Water leaves a robot's monitor sideways at the tilt swivel, and this part brings it round to a nozzle on the monitor's centre line. With the crossing of the pan and tilt axes as datum, the swivel's tube, 84 mm across, enters 12 mm deep at a face 58 mm to the right. The nozzle's flange stands 255 mm ahead on the centre line, with an 84 mm spigot 12 mm long and eight M5 screws on a 97 mm circle. A 25 mm rod on the tilt axis reaches 184 mm to the right, takes a 10 mm cross pin at 172, and pulls with 4.5 kN. The monitor's body fills 58 mm round the tilt axis up to the swivel. A G1/8 pressure gauge is wanted on top. It carries 40 L/s at 8 bar and a 1.6 kN jet reaction, and must stand 10 bar, outdoors; 100 a year.

A curved passage with two machined mouths calls for a casting, and 100 a year suits sand: A356 round a core, then painted. The pipe's centre line lies in one plane, so the mould parts along it and the gauge's boss tapers upward out of the sand.

The passage swings out round the body and back to the centre line, so the jet's reaction passes through both axes. Its bore is 74 mm. Beside the 25 mm rod that still leaves 3,800 mm², and the water runs at about 10 m/s.

The wall is 11 mm. At 10 bar the hoop stress is 37 / 11 = 3.4 MPa, and the reaction, 125 mm off the pipe's outermost bend, adds 3.6 MPa.

Both mouths are bored to 84 mm sockets. On the tilt axis a 44 mm boss holds the rod in a reamed hole, with the cross pin through both. The rod's entry is faced square, as a drill would wander off the curved wall, and a groove there takes its O-ring.

The model, in CadQuery:

```python
"""Outlet elbow."""

import math
import cadquery as cq

LEAD_IN = 1
BODY_R = 58
ROD_D = 25
ROD_PIN = 10
ROD_ENDS = (-184, 114)
ROD_PINS = (-172, 102)
ROD_SEALS = (-161, 34)
ROD_GROOVE = (28.4, 2.7)
ELBOW_R, ELBOW_BORE_R, ELBOW_FACE, ELBOW_START, ELBOW_BEND, ELBOW_BACK_BEND, ELBOW_SWING = 48, 37, -58, -70, 55, 60, 55
OUTLET = 255
OUTLET_R = 55
SOCKET_D, SOCKET_L, OUTLET_PCD = 84, 12, 97
GAUGE_S, GAUGE_BOSS, GAUGE_THREAD = 208, 57, 9.73  # thread G1/8
ALONG_X = (360, (0, 0), (1, 0))
ALONG_Y = (360, (0, 0), (0, 1))


def polar(r, angle):
    return r * math.cos(math.radians(angle)), r * math.sin(math.radians(angle))


def ring(pcd, count, start=0):
    return [polar(pcd / 2, start + 360 * k / count) for k in range(count)]


def outline(points, corner, r):
    """A profile with one rounded corner."""
    sketch = cq.Sketch().polygon(points + points[:1])
    sketch = sketch.vertices(cq.NearestToPointSelector((*corner, 0))).fillet(r).reset()
    return cq.Workplane("XY").placeSketch(sketch)


ROD_BOSS_R, ROD_BOSS_END = 22, ROD_ENDS[0] - 2
ROD_MOUTH = ROD_SEALS[0] + 7  # spot-faced square in the wall of the bend, so that the rod finds its hole
OUTLET_SCREWS = ring(OUTLET_PCD, 8, 22.5)


def elbow_run(r, beyond):
    """A pipe of radius r along the waterway, from the tilt swivel round to the outlet."""
    hx, hy = polar(1, ELBOW_SWING - 90)
    dx, dy = polar(ELBOW_BEND, 180 + ELBOW_SWING)
    ax, ay = ELBOW_START + dx, -ELBOW_BEND + dy
    length = (-ax - ELBOW_BACK_BEND * (1 - math.cos(math.radians(ELBOW_SWING)))) / hx
    bx, by = ax + hx * length, ay + hy * length
    second_y = by + polar(ELBOW_BACK_BEND, 180 + ELBOW_SWING)[1]

    def disc(centre, way):
        return cq.Workplane(cq.Plane(origin=centre, xDir=(0, 0, 1), normal=way)).circle(r)

    return (
        disc((ELBOW_START, 0, 0), (1, 0, 0)).extrude(ELBOW_FACE - ELBOW_START + beyond)
        .union(disc((ELBOW_START, 0, 0), (-1, 0, 0)).revolve(90 + ELBOW_SWING, (0, -ELBOW_BEND), (1, -ELBOW_BEND)))
        .union(disc((ax, ay, 0), (hx, hy, 0)).extrude(length))
        .union(disc((bx, by, 0), (hx, hy, 0)).revolve(ELBOW_SWING, (0, ELBOW_BACK_BEND), (-1, ELBOW_BACK_BEND)))
        .union(disc((0, second_y, 0), (0, -1, 0)).extrude(OUTLET + second_y + beyond))
    )


def elbow_skin():
    inlet_flange = outline(
        [(ELBOW_FACE, 0), (ELBOW_FACE, BODY_R), (ELBOW_FACE - 14, BODY_R), (ELBOW_FACE - 30, 30), (ELBOW_FACE - 30, 0)],
        (ELBOW_FACE - 14, BODY_R), 6,
    ).revolve(*ALONG_X)
    outlet_flange = outline(
        [(0, -OUTLET), (OUTLET_R, -OUTLET), (OUTLET_R, 38 - OUTLET), (38, 66 - OUTLET), (0, 66 - OUTLET)],
        (OUTLET_R, 38 - OUTLET), 40,
    ).revolve(*ALONG_Y)
    rod_boss = outline(
        [(-120, 0), (-120, ROD_BOSS_R), (ROD_BOSS_END + 1, ROD_BOSS_R), (ROD_BOSS_END, 0)],
        (ROD_BOSS_END + 1, ROD_BOSS_R), 4,
    ).revolve(*ALONG_X)
    return (
        elbow_run(ELBOW_R, -5)
        .union(inlet_flange)
        .union(outlet_flange)
        .union(rod_boss)
        # the seam between the rod boss and the bend
        .edges(cq.selectors.BoxSelector((-175, -30, -30), (-130, 30, 30), boundingbox=True))
        .fillet(4)
        .union(cq.Workplane(obj=cq.Solid.makeCone(16, 14, GAUGE_BOSS - 30, cq.Vector(0, -GAUGE_S, 30), cq.Vector(0, 0, 1))))
    )


# sockets with a lead-in for the seals
inlet_socket = (
    cq.Workplane("XY", origin=(ELBOW_FACE, 0, 0))
    .polyline([(0, 0), (0, SOCKET_D / 2 + LEAD_IN), (-LEAD_IN, SOCKET_D / 2), (-SOCKET_L, SOCKET_D / 2), (-SOCKET_L, 0)])
    .close()
    .revolve(*ALONG_X)
)
outlet_socket = (
    cq.Workplane("XY", origin=(0, -OUTLET, 0))
    .polyline([(0, 0), (SOCKET_D / 2 + LEAD_IN, 0), (SOCKET_D / 2, LEAD_IN), (SOCKET_D / 2, SOCKET_L + 0.5), (0, SOCKET_L + 0.5)])
    .close()
    .revolve(*ALONG_Y)
)

# spot face, lead-in, O-ring groove and bore for the rod
groove_d, groove_w = ROD_GROOVE
rod_bore = (
    cq.Workplane("XY")
    .polyline([
        (ROD_MOUTH + 36, 0),
        (ROD_MOUTH + 36, ROD_D / 2 + 2.5),
        (ROD_MOUTH, ROD_D / 2 + 2.5),
        (ROD_MOUTH, ROD_D / 2 + LEAD_IN),
        (ROD_MOUTH - LEAD_IN, ROD_D / 2),
        (ROD_SEALS[0] + groove_w / 2, ROD_D / 2),
        (ROD_SEALS[0] + groove_w / 2, groove_d / 2),
        (ROD_SEALS[0] - groove_w / 2, groove_d / 2),
        (ROD_SEALS[0] - groove_w / 2, ROD_D / 2),
        (ROD_BOSS_END - 2, ROD_D / 2),
        (ROD_BOSS_END - 2, 0),
    ])
    .close()
    .revolve(*ALONG_X)
)
pin_hole = cq.Workplane("XY", origin=(ROD_PINS[0], 0, 0)).circle(ROD_PIN / 2).extrude(ROD_BOSS_R + 1, both=True)
gauge_hole = cq.Workplane("XY", origin=(0, -GAUGE_S, GAUGE_BOSS + 1)).circle(GAUGE_THREAD / 2).extrude(-27)

# M5 thread 14 deep, in a 4.2 drilling
outlet_tap = (
    cq.Workplane("XY", origin=(0, -OUTLET, 0))
    .polyline([(0, -1), (2.5, -1), (2.5, 14), (2.1, 14), (2.1, 16.4), (0, 16.4 + 2.1 / math.tan(math.radians(59)))])
    .close()
    .revolve(*ALONG_Y)
)

elbow = (
    elbow_skin()
    .cut(elbow_run(ELBOW_BORE_R, 1))
    .cut(inlet_socket)
    .cut(outlet_socket)
    .cut(rod_bore)
    .cut(pin_hole)
    .cut(gauge_hole)
)
for x, z in OUTLET_SCREWS:
    elbow = elbow.cut(outlet_tap.translate((x, 0, z)))

result = elbow
```
